The hood over a glass lifter's batteries has a curved top and upright skirts. This panel is the slanted band between them on the far side. 200 a year.

Datum: the hood's crest, on its middle line.
- The top sheet curves front to back at an inside radius of 1,770 mm.
- The skirt's inner face stands 245 mm from the middle line.
- The band slopes at 45 degrees. Seen from the side it should keep an even height of 55 to 65 mm.
- It runs from 954 mm ahead of the crest to a rear wall just behind it, which leans back 12 degrees. At the crest's height the wall's front face is 16.8 mm behind the crest.
- Both long edges are welded to their neighbours and dressed.
- It carries no load but a leaning hand. Light rain.

A band that follows a curved top could easily need double curvature, and that means a press tool. I avoid it by making the band part of a plain cylinder: straight across the 45 degree slope and curved only along its length. It can then be laser-cut flat and rolled.

The radius decides whether the band looks even. On a 45 degree slope, a drop square to the sheet shows √2 times as large from the side, so the roll must be gentler than the top's 1,770. At 2,400 mm the band is 58 mm high at the crest and stays within 58 to 62 along the rest.

The sheet is 2 mm DC01, which rolls easily and is thick enough for seam welds that are ground afterwards. The long edges are left square, since the welds take them up. There are no holes.

CAD program (build123d, mm):

```python
"""Far shoulder."""

import functools
import math
from build123d import *

FAR = (0, 1, 0)
DOWN = (0, 0, -1)
PIVOT = (1380, 1290)
BODY_Y = 245
WALL_T = 8
LEAN = 12
COLUMN_R = 112
SKIN_T, HOOD_CREST, HOOD_R, HOOD_FRONT = 2, (1130, 770), 1770, 176
SHOULDER = 58
SHOULDER_R = 2400


def lean(z, off=0):
    """x at height z on the centre line of the leaning column behind the rear wall, or on a line parallel to it."""
    return PIVOT[0] + (z - PIVOT[1]) * math.tan(math.radians(LEAN)) + off / math.cos(math.radians(LEAN))


def rel(point, datum):
    return (point[0] - datum[0], point[1] - datum[1], *point[2:])


def outline(*corners, datum=(0, 0)):
    """Adds a polygon to the open sketch; a third number rounds that corner."""
    corners = [rel(c, datum) for c in corners]
    Polygon(*[c[:2] for c in corners], align=None)
    for x, y, r in (c for c in corners if len(c) > 2):
        fillet(vertices().sort_by_distance((x, y, 0))[0], r)


BODY_BACK = -COLUMN_R - WALL_T  # the rear wall's front face, off the column's centre line


def hood_plan():
    """The hood's extent from the side, about its crest."""
    low, high = 300, 900
    outline((HOOD_FRONT, low), (lean(low, BODY_BACK - 1), low), (lean(high, BODY_BACK - 1), high), (HOOD_FRONT, high), datum=HOOD_CREST)


def hood_drums():
    """Axes of the rolled inner faces: top, near shoulder, far shoulder. Each plane's x axis points away from the hood."""
    shoulders = []
    for s in (-1, 1):
        out = Vector(0, s, 1).normalized()
        shoulders.append(Plane(Vector(0, s * BODY_Y, -SHOULDER) - out * SHOULDER_R, -out, (0, 1, -s)))
    return Plane((0, 0, -HOOD_R), DOWN, FAR), *shoulders


@functools.cache
def hood_faces():
    """The inner faces of the top and of the two shoulders, which meet edge to edge."""
    with BuildPart() as room:
        with BuildSketch(Plane.XZ):
            hood_plan()
        extrude(amount=BODY_Y, both=True)
        for plane, r in zip(hood_drums(), (HOOD_R, SHOULDER_R, SHOULDER_R)):
            with Locations(plane):
                Cylinder(r, 2000, mode=Mode.INTERSECT)
    near, top, far = room.faces().filter_by(GeomType.CYLINDER).sort_by(Axis.Y)
    return top, near, far


face = hood_faces()[2]

with BuildPart() as sheet:
    thicken(face, SKIN_T)

result = sheet.part
```
